At the inner end of a drone motor's shaft, something must hold the stack of bearing rings on the shaft. Measure from the end face of the last inner ring.
- That ring has a 12 mm bore and is 15.8 mm across; the still outer ring begins at 16.4 mm.
- The shaft ends 0.3 mm inside the ring and has an M4 thread.
- Still parts, 19.6 mm inside at the narrowest, surround the space. The pod's roof is 5.9 mm away, and nothing turning may touch it.
- It carries up to 105 N of rotor thrust, besides the clamping force.
- Damp air; 4,300 rpm.
- 1,000 a year.

A plain disc does this, turned from stainless 303, which cuts freely and needs only passivating in damp air.

Its diameter is 15.2 mm: wide enough to bear on the inner ring outside the 12 mm bore, and 0.6 mm short of a radius that would reach the outer ring. Because the shaft stops 0.3 mm inside, the disc clamps the ring and not the shaft.

A countersunk M4 screw centres the disc and ends flush with it. The disc is 2.9 mm thick, so the 90 degree countersink, about 2.2 mm deep, leaves 0.7 mm of straight hole under the head. Disc and screw together then take 2.9 of the 5.9 mm and leave 3 mm of air to the roof.

CAD program (FreeCAD, mm):

```python
"""Retainer."""

import FreeCAD as App
import Part
from FreeCAD import Vector

RETAINER_D, RETAINER_T = 15.2, 2.9
CLEARANCE = {2: 2.2, 2.5: 2.7, 3: 3.4, 4: 4.5}
COUNTERSUNK_HEADS = {3: (6.72, 1.86, 2), 4: (8.96, 2.48, 2.5)}
LEAD_IN = 0.3

retainer = Part.makeCylinder(RETAINER_D / 2, RETAINER_T)
rims = [e for e in retainer.Edges if isinstance(e.Curve, Part.Circle)]
retainer = retainer.makeChamfer(LEAD_IN, rims)

hole = Part.makeCylinder(CLEARANCE[4] / 2, RETAINER_T + 2, Vector(0, 0, -1))
# 90 degree countersink: as deep as its radius
head_r = COUNTERSUNK_HEADS[4][0] / 2
countersink = Part.makeCone(head_r, 0, head_r, Vector(0, 0, RETAINER_T), Vector(0, 0, -1))
retainer = retainer.cut(hole).cut(countersink)

result = retainer
Part.show(result)
```
